Two upright motors throw a table tennis ball between their wheels. This plate carries both motors, and the squeeze on the ball depends on how well it keeps them apart.

Datum: midway between the motors, x along the throw, y across.

- Motor cans, 23.8 mm in diameter, pass down through the plate at y ±34. Each axis must stay within 0.2 mm, with no adjustment in assembly.
- Motor holders: M2 screws at x ±17, y ±34.
- Floor plate on top and ramp bracket below: M2 screws at x ±18.5, y ±17.5.
- The bracket meets the rear edge at x 22.5 and brings in up to 0.8 N m.
- Posts below: M3 screws at x ±15.5, y ±50.5.
- The M2 screws are 8 mm long and must also pass 2 mm of other material and a nut or boss of up to 4 mm.
- Width at most 130 mm. 3,000 a year.

What matters is the distance between two holes, and a laser cuts both in one run without any tool. I use 2 mm acrylic sheet, which leaves the screws the 4 mm they need beyond it.

The motor holes are 24.1 mm. On a 23.8 mm can that leaves 0.15 mm a side, within the allowed shift, and a pupil can still drop the motor in by hand. The screws have clearance holes of 2.2 and 3.2 mm, so that they clamp but don't pull the cans off their places.

The outline is 115 x 45 mm with 6 mm corners. Between a motor hole and the holder's screw holes 3.85 mm of sheet remains. The narrowest strip is 2.9 mm, from the floor plate's holes to the edge. The bracket's moment twists the strips beside the motor holes, which is to be tested.

The part in build123d (millimetres):

```python
"""Upper deck."""

from build123d import *

SHEET = 2
DECK_L, DECK_W, CORNER_R = 45, 115, 6
POST_X, POST_Y = DECK_L / 2 - 7, DECK_W / 2 - 7
M2_CLEAR, M3_CLEAR = 2.2, 3.2
PLATE_SCREW_X, PLATE_SCREW_Y = 18.5, 17.5
CAN_D = 23.8
WHEEL_Y = 34
MOTOR_HOLE = CAN_D + 0.3  # the can is the drive's pilot in the upper deck, and keeps the tyres' gap at 39 +-0.3
EAR_X = 17
POSTS = [(a * POST_X, b * POST_Y) for a in (-1, 1) for b in (-1, 1)]
WHEELS = [(0, -WHEEL_Y), (0, WHEEL_Y)]
EAR_SCREWS = [(a * EAR_X, y) for _, y in WHEELS for a in (-1, 1)]
FRONT_SCREWS, REAR_SCREWS = ([(a * PLATE_SCREW_X, b * PLATE_SCREW_Y) for b in (-1, 1)] for a in (-1, 1))
PLATE_SCREWS = FRONT_SCREWS + REAR_SCREWS


def make_lower_deck():
    with BuildPart() as deck:
        with BuildSketch():
            RectangleRounded(DECK_L, DECK_W, CORNER_R)
        extrude(amount=SHEET)
        with Locations(*POSTS):
            Hole(M3_CLEAR / 2)
    return deck.part


with BuildPart() as deck:
    add(make_lower_deck())
    with Locations(*PLATE_SCREWS, *EAR_SCREWS):
        Hole(M2_CLEAR / 2)
    with Locations(*WHEELS):
        Hole(MOTOR_HOLE / 2)

result = deck.part
```
